The foot of a walking exoskeleton hangs on a block that swings on a fixed 16 mm ankle pin. The block joins three things. Distances are inboard from the face of the shank's post, heights from the pin's axis.

1. Two flanged bushes on the pin, 18 mm outside: one 12 mm long with its 1 mm flange against the post, one 7 mm long with its flange ending at 51 mm.
2. The foot's upright cylinder, 30 mm inboard. Its 26 mm top is turned 0.06 mm oversize and pressed into the block. It is 26 mm long, centred on the pin's height, and carries a 3 mm key facing along the foot, 1.2 mm proud.
3. Two hardened stop pins, 10 × 20 mm, 20 mm above and below the axis. They stand 8 mm out of the block into slots in the post.

Late in every step the stops take 147 N m. The ankle gets wet and dirty. Allow for 120 a year.

The stops load this block hardest. Two pins 40 mm apart share 147 N m, 3.7 kN each, applied about 4.5 mm outside the block. Each pin sits in a lug 12 mm thick. The pressure at the seat's mouth is then 31 MPa direct plus 162 MPa from tilting, 193 MPa in all. 7075-T6 takes that; an 8 mm lug would see about 340 MPa.

The body is 34 mm wide, 49 mm long and 26 mm high, as tall as the cylinder's seat. That leaves 4 mm of wall beside the 26 mm bore and 2.6 mm behind the keyway. The lugs reach 29 mm up and down only next to the post, clear of the cylinder.

It is milled from both ends of the cylinder's bore. The bushes' 18 mm bore is reamed straight through, so both lie on one line, and the pin seats are reamed 0.03 mm tight. The keyway is broached, as it runs the full height.

The part in CadQuery (millimetres):

```python
"""Ankle block. The origin is on the pin's axis, x down and z outboard; the post's face is at z = 5."""

import cadquery as cq

TIGHT = 0.03

KEY_W = 3
POST_Z = 5
BUSH_D = 18
BUSH_FLANGE = (24, 1)
BARREL_Z = -25
BARREL_SEAT = 26
BLOCK_H, BLOCK_R, BLOCK_Z, BLOCK_LUG = 26, 17, (-45, POST_Z - BUSH_FLANGE[1]), (29, 10, 12)  # the lugs' reach, half width and thickness
KEYWAY_TO = BARREL_SEAT / 2 + 1.4
STOP_R = 20
STOP_D = 10
STOP_PINS = [(-STOP_R, 0), (STOP_R, 0)]

reach, half, thick = BLOCK_LUG
bottom, top = BLOCK_Z

seat = (
    cq.Workplane("YZ", origin=(0, 0, BARREL_Z))
    .circle(BARREL_SEAT / 2)
    .extrude(BLOCK_H / 2, both=True)
)
keyway = (
    cq.Workplane("XY", origin=(0, 0, BARREL_Z))
    .box(BLOCK_H, KEYWAY_TO, KEY_W, centered=(True, False, True))
)
lugs = (
    cq.Workplane("XY", origin=(0, 0, top - thick))
    .rect(2 * reach, 2 * half)
    .extrude(thick)
)

piece = (
    cq.Workplane("XY", origin=(0, 0, bottom))
    .box(BLOCK_H, 2 * BLOCK_R, top - bottom, centered=(True, True, False))
    .edges("|X and >Z").fillet(2)
    .edges("|X and <Z").fillet(8)
    .cut(seat)
    .cut(keyway)
    .union(lugs)
    .copyWorkplane(cq.Workplane("XY", origin=(0, 0, top)))
    .hole(BUSH_D)
    .copyWorkplane(cq.Workplane("XY", origin=(0, 0, top)))
    .pushPoints(STOP_PINS)
    .hole(STOP_D - TIGHT)
)

result = piece
```
